- Bottom plate of a lift-out lamp unit; carries its mains gear on top.
- Datum: the unit's axis.
- Six wall segments stand on it, each with an M5 thread at radius 136 mm (30°, then every 60°) and an M4 thread at 134.6 mm (57°, then every 60°). The walls are 286 mm across.
- The unit slides down through a 288 mm guide ring and must not hook on it when lifted.
- Below: six feet on M4 screws at radius 127.5 mm (8°, then every 60°), and a central stud on an M6 screw, 12 mm across at its seat.
- Above: four M4 pillars at radius 116 mm (45, 165, 225, 345°).
- Gear with M4 feet, by screw pitch: filter 74, supply 90, two relays 62, current sensor 42, terminals 76 mm. Circuit board 120 x 66 mm, M3 holes on 110 x 56 mm and a fifth 15 mm from its middle, along the short side.
- Two M4 earth points need bare metal.
- Worst load: 160 N pulling down on the stud.

With this many holes in one flat disc, laser cutting is the obvious process. I use 4.76 mm 5052 sheet. The 160 N at the centre bends a plate held near its rim by about 0.2 mm, and the thickness gives M4 threads more than six turns, enough for feet and earth screws without nuts.

The disc is 285.6 mm across, just inside the walls, so no ledge can catch under the guide ring on the way out.

The gear is screwed from beneath through 4.5 mm holes. A failed unit can then be freed from below, with no driver needed among the wires. The board gets five 3.4 mm holes; the fifth props it between the corners.

The plate is tumbled and left uncoated, so that the earth lugs and the wall segments touch bare metal.

CAD program (CadQuery, mm):

```python
"""Emitter floor."""

import math
import cadquery as cq

BODY_R = 143
FACES = (30, 90, 150, 210, 270, 330)  # middles of the wall segments
SEAMS = (0, 60, 120, 180, 240, 300)
CREST_R = BODY_R - 0.2
PORTS = {5: (136, 0, 4.6), 4: (134.6, 27, 3.6)}  # a segment's screw ports by thread: radius, angle, radius of the boss
FEET = [a + 8 for a in SEAMS]
FOOT_R = 127.5
FLOOR_T, FLOOR_R = 4.76, CREST_R  # flush with the ribs outside the wall segments, so that no ledge hooks under the guide ring
LEGS, LEG_R = (45, 165, 225, 345), 116  # the four pillars that stand on the plate
FILTER = ((0, 92), (44, 60, 30), 74)  # turned a quarter
SUPPLY = ((-78, 15), (51, 78, 28), 90)
RELAY_A, RELAY_B = ((-28, 15), (34, 50, 30), 62), ((28, 15), (34, 50, 30), 62)
MONITOR = ((60, 15), (22, 30, 26), 42)
TERMINALS = ((92, 15), (24, 64, 18), 76)
EARTH_AT = [(-56, 98), (60, 98)]
CONTROL_AT = (0, -62)
CONTROL_PITCH = (110, 56)
CONTROL_PROP = (0, 15)
CLEAR = {3: 3.4, 4: 4.5, 5: 5.5, 6: 6.6}


def polar(r, angle):
    return r * math.cos(math.radians(angle)), r * math.sin(math.radians(angle))


def grid(x, y):
    return [(i * x / 2, j * y / 2) for i in (-1, 1) for j in (-1, 1)]


def gear_screws(gear):
    (x, y), _, pitch = gear
    return [(x + s * pitch / 2, y) if gear is FILTER else (x, y + s * pitch / 2) for s in (-1, 1)]


GEAR_SCREWS = [p for gear in (FILTER, SUPPLY, RELAY_A, RELAY_B, MONITOR, TERMINALS) for p in gear_screws(gear)]
CONTROL_HOLES = [*grid(*CONTROL_PITCH), CONTROL_PROP]
CONTROL_SCREWS = [(CONTROL_AT[0] + x, CONTROL_AT[1] + y) for x, y in CONTROL_HOLES]
FOOT_SCREWS = [polar(FOOT_R, a) for a in FEET]
PORT_SCREWS = {size: [polar(r, a + turn) for a in FACES] for size, (r, turn, _) in PORTS.items()}
FLOOR_HOLES = [
    (CLEAR[6], [(0, 0)]),
    (CLEAR[5], PORT_SCREWS[5]),
    (CLEAR[4], [*PORT_SCREWS[4], *GEAR_SCREWS, *[polar(LEG_R, a) for a in LEGS]]),
    (4, [*EARTH_AT, *FOOT_SCREWS]),
    (CLEAR[3], CONTROL_SCREWS),
]

floor = cq.Workplane("XY").circle(FLOOR_R).extrude(FLOOR_T)
for d, points in FLOOR_HOLES:
    floor = floor.faces(">Z").workplane(origin=(0, 0, 0)).pushPoints(points).hole(d)

result = floor
```
